To be craned off its pedestal, a folded welding robot of about 290 kg hangs in a three-legged sling. One leg hooks into the turret itself; the other two need this part, and the robot's centre of mass lies between all three. It bolts to the turret's deck, on top of the deck's 3.04 mm cover sheet, with two M10 screws, 96 mm apart, and stays on in service. The two hooking points should be at least 250 mm apart for a steady lift, and high enough that the sling clears a cable post 95 mm tall beside the bracket. One leg ends in a small shackle with a pin under 12 mm, the other in a larger one of under 20 mm. 2,000 are needed a year.

The part is short, heavily loaded and needs height in two places, so I fold it from one laser-cut blank of S235, 9.53 mm thick. There is no weld in the load path, and the steel bends safely round a 12 mm radius.

An upright plate 186 mm long has its lower edge folded 90° into a foot for the two M10 screws. The plate is cut low in the middle, which makes room for a driver, and rises at both ends.

The end edges are folded 50° and 45°. These flanges stiffen the plate sideways and carry the sling holes, 12 mm and 20 mm, about 275 mm apart. They stand about 134 and 184 mm above the deck's cover sheet, clear of the cable post.

If the legs share the weight evenly at 30° from upright, each pulls 290 × 9.81 / 3 / cos 30° = 1.1 kN. Sharing is never even, so the bracket is to be proof-loaded. Edges are tumbled, since hands and slings touch them.

CAD program (CadQuery, mm):

```python
"""Lifting bracket. The folded robot hangs in a sling of three legs: two here, and the third in the turret's tab, above its centre of mass.
The origin is on the turret's swivel axis, at the underside of the robot's base, with Z up; the foot stands on the deck's cover sheet at Z = 275.04."""

import math
import cadquery as cq

SHEET = 3.04
HEAVY = 9.53
BEND_RADIUS = 12
CLEARANCE = 11  # M10


def polar(radius, angle):
    return radius * math.cos(math.radians(angle)), radius * math.sin(math.radians(angle))


def outline(plane, *points):
    """A closed profile on the plane, from its origin through corners (x, y) or (x, y, radius)."""
    profile = cq.Workplane(plane)
    corners = [(0, 0), *points, (0, 0)]
    for before, point, after in zip(corners, corners[1:], corners[2:]):
        p, radius = cq.Vector(*point[:2]), sum(point[2:])
        if radius:
            a = (cq.Vector(*before[:2]) - p).normalized()
            b = (cq.Vector(*after[:2]) - p).normalized()
            tangent = radius / math.tan(a.getAngle(b) / 2)
            start, end = p + a * tangent, p + b * tangent
            profile = profile.lineTo(start.x, start.y).tangentArcPoint((end.x, end.y), relative=False)
        else:
            profile = profile.lineTo(p.x, p.y)
    return profile.close()


def fold(plane, start, end, angle, *points):
    """Bends a flange from the sheet on the plane, along an edge with the flange to its left; returns the bent piece and the flange's plane.
    The flange's outline has x along the edge and y outward from the bend."""
    a, b = plane.toWorldCoords(start), plane.toWorldCoords(end)
    edge = cq.Plane(a, b - a, plane.zDir)
    outer = HEAVY + BEND_RADIUS
    bend = (
        cq.Workplane(cq.Plane(a, edge.xDir, edge.yDir * -1))
        .rect((b - a).Length, HEAVY, centered=False)
        .revolve(angle, (0, outer), (1, outer))
    )
    turn = math.radians(angle)
    origin = edge.toWorldCoords((0, outer * math.sin(turn), outer * (1 - math.cos(turn))))
    flange = cq.Plane(origin, edge.xDir, edge.zDir * math.cos(turn) - edge.yDir * math.sin(turn))
    return bend.union(outline(flange, *points).extrude(HEAVY)), flange


TUB_TOP = 272
COVER_TOP = TUB_TOP + SHEET
BRACKET_FROM, BRACKET_ANGLE, BRACKET_LENGTH, SHACKLE_HOLE = (-66, -96), 124, 186, 12
BRACKET = cq.Plane(
    (*BRACKET_FROM, COVER_TOP + HEAVY + BEND_RADIUS),
    (*polar(1, BRACKET_ANGLE), 0),
    (*polar(1, BRACKET_ANGLE - 90), 0),
)
BRACKET_BOLTS = [BRACKET.toWorldCoords(p) for p in ((50, 0, 33), (146, 0, 33))]

end = BRACKET_LENGTH
web = outline(
    BRACKET, (end, 0), (end, 66), (end - 30, 66, 8), (122, 28, 40), (56, 28, 30), (28, 80, 40), (22, 136, 8), (0, 136)
).extrude(HEAVY)
foot, _ = fold(BRACKET, (end - 12, 0, 0), (24, 0, 0), 90, (end - 36, 0), (end - 36, 28, 10), (0, 28, 10))
near_flange, near = fold(BRACKET, (0, 0, 0), (0, 136, 0), 50, (136, 0), (136, 34, 14), (44, 34, 8))
far_flange, far = fold(
    BRACKET, (end, 66, 0), (end, 0, 0), 45,
    (66, 0), (66, 50, 8), (20, 88, 10), (-120, 88, 22), (-120, 40, 22), (-36, 40, 20),
)
bracket = web.union(foot).union(near_flange).union(far_flange)

# for the slings
bracket = bracket.cut(cq.Workplane(near).moveTo(112, 18).circle(SHACKLE_HOLE / 2).extrude(HEAVY))
bracket = bracket.cut(cq.Workplane(far).moveTo(-96, 64).circle(20 / 2).extrude(HEAVY))

bracket = bracket.cut(
    cq.Workplane("XY", origin=(0, 0, TUB_TOP))
    .pushPoints([(p.x, p.y) for p in BRACKET_BOLTS])
    .circle(CLEARANCE / 2)
    .extrude(SHEET + HEAVY)
)

result = bracket
```
